Design the holder in which a robot's teach pendant stands on the side of a cabinet.

- Pendant: 300 mm wide, 190 high, 45 thick, about 1 kg, with a lead at its left edge, in a 17 mm gland 30 mm above the pendant's middle.
- Its emergency stop is a 30 mm button, centred 105 mm right of and 50 mm above the pendant's middle. It must stay free to hit while the pendant is parked.
- Two M4 × 8 studs stand on the cabinet, 220 mm apart and 720 mm above the floor. Their flanges hold the part 1.5 mm off the wall.
- Air slots in the wall begin 188 mm from the centre line between the studs.
- Pupils take the pendant out and put it back many times a day, with one hand.
- Indoor use, 120 a year.

One blank of 1.52 mm steel, laser cut, deburred, folded four times and powder coated, makes a shallow pocket with no welds.

The back is 255 mm high. At its foot the sheet folds forward 51 mm and up again as a 35 mm lip. That leaves 48 mm inside for a 45 mm pendant. Two ears, 50 mm high, fold forward at the sides and stand 305 mm apart, so the pendant has 5 mm of sideways play and drops in easily.

The ears end 105 mm above the foot. The stop button's centre is about 147 mm up, so nothing covers it. The lead's gland is centred about 127 mm up and clears the left ear by 13 mm. The lip hides the lowest 33 mm of the pendant, and with them the lowest 3 mm of its screen, which begins 30 mm up.

The corners between foot and ears stay open, which keeps the blank simple. Left square, the eight free corners of lip, ears and back could cut a pupil's hand, so they are rounded to 5 mm in the blank, and all edges are deburred. The 5.5 mm stud holes are 240 mm up, above the parked pendant, so the nuts can be reached at any time. An M4 nut is only 7 mm across flats and hardly bears on the rim of so wide a hole, so a 9 mm washer goes under each. Sheet, washer and nut take up 5.5 mm of the 8 mm stud. The whole is 308 mm wide and stays 34 mm clear of the air slots.

CAD program (CadQuery, mm):

```python
"""Pendant holster. A pocket with two ears, which leaves the pendant's stop button free, and its screen but for the lowest 3 mm. Its back is z = 0, and Y is up."""

import cadquery as cq

SHEET = 1.52
HOLSTER = (308, 255, 51)
HOLSTER_LIP = 35
HOLSTER_EARS = (55, 105)
HOLSTER_STUDS = [(-110, 240), (110, 240)]
HOLSTER_CORNER = 5      # radius of the free corners, cut in the blank; all edges are deburred
CLEARANCE = {3: 3.4, 4: 4.5, 5: 5.5, 6: 6.6, 8: 9, 10: 11, 12: 13.5}

wide, high, deep = HOLSTER
bend = 2 * SHEET  # outside radius; the inside radius is one thickness

pocket = (
    cq.Workplane("YZ")
    .moveTo(HOLSTER_LIP, deep)
    .lineTo(bend, deep)
    .tangentArcPoint((-bend, -bend))
    .lineTo(0, bend)
    .tangentArcPoint((bend, -bend))
    .lineTo(high, 0)
    .lineTo(high, SHEET)
    .lineTo(bend, SHEET)
    .tangentArcPoint((-SHEET, SHEET))
    .lineTo(SHEET, deep - bend)
    .tangentArcPoint((SHEET, SHEET))
    .lineTo(HOLSTER_LIP, deep - SHEET)
    .close()
    .extrude(wide / 2 - bend, both=True)
    .edges("|Z")
    .filter(lambda e: e.Length() < 2 * SHEET)
    .fillet(HOLSTER_CORNER)  # lip and back
)

ears = (
    cq.Workplane("XZ", origin=(0, HOLSTER_EARS[1], 0))
    .moveTo(-wide / 2, deep / 2)
    .lineTo(-wide / 2, bend)
    .tangentArcPoint((bend, -bend))
    .lineTo(wide / 2 - bend, 0)
    .tangentArcPoint((bend, bend))
    .lineTo(wide / 2, deep / 2)
    .lineTo(wide / 2 - SHEET, deep / 2)
    .lineTo(wide / 2 - SHEET, bend)
    .tangentArcPoint((-SHEET, -SHEET))
    .lineTo(bend - wide / 2, SHEET)
    .tangentArcPoint((-SHEET, SHEET))
    .lineTo(SHEET - wide / 2, deep / 2)
    .close()
    .extrude(HOLSTER_EARS[1] - HOLSTER_EARS[0])
    .edges("|X")
    .filter(lambda e: e.Length() < 2 * SHEET)
    .fillet(HOLSTER_CORNER)  # ears
)

# a 9 mm washer goes under each nut
studs = (
    cq.Workplane("XY")
    .pushPoints(HOLSTER_STUDS)
    .circle((CLEARANCE[4] + 1) / 2)
    .extrude(deep, both=True)
)

result = pocket.union(ears).cut(studs)
```
